At each end of a stacker crane's floor rail stands a post that stops the crane if it creeps too far. This part carries the post on the concrete slab of a dry hall. The post is a 76.2 mm square tube, and its axis is the datum. The crane arrives from the -x side and pushes toward +x, 345 mm above the slab; 140 J absorbed over about 25 mm makes a peak of 11 kN. The floor rail ends 52 mm or more from the datum on the -x side, and the part must not touch it. We need 80 a year.

The push tips the post toward +x, so the plate needs its length on that side. It reaches 95 mm there and only 50 mm toward the rail, which leaves 2 mm.

The moment is 11 kN x 345 mm = 3.8 kN·m. Four 13.5 mm holes take 12 mm concrete screws. The rear pair sits 120 mm from the front edge and pulls with about 16 kN per screw; that hold must be proved in the customer's slab. The holes lie 70 mm to each side, so a socket clears the post.

The front edge presses with 32 kN, 57 mm beyond the post's face. Across 190 mm of 19 mm plate this gives about 160 N/mm². A 12.7 mm plate would reach about 350 N/mm², the yield point of S355. The blank is laser-cut and drilled, and the post is welded on. A fifth hole lies under the post.

CAD program (CadQuery, mm):

```python
"""End post foot."""

import cadquery as cq


def grid(us, vs):
    return [(u, v) for u in us for v in vs]


T19 = 19.05
CLEAR = {3: 3.4, 4: 4.5, 5: 5.5, 6: 6.6, 8: 9, 10: 11, 12: 13.5, 16: 17.5, 20: 22, 24: 25}  # ISO 273
ANCHOR = 12
END_POST_ANCHORS = grid((-25, 70), (70, -70))


foot = (
    cq.Workplane("XY")
    .box(95 + 50, 2 * 95, T19, centered=(False, True, False))
    .translate((-50, 0, 0))
    .edges("|Z")
    .fillet(6)
    .faces(">Z")
    .workplane(origin=(0, 0, T19))
    .pushPoints(END_POST_ANCHORS + [(0, 0)])
    .hole(CLEAR[ANCHOR])
)

result = foot
```
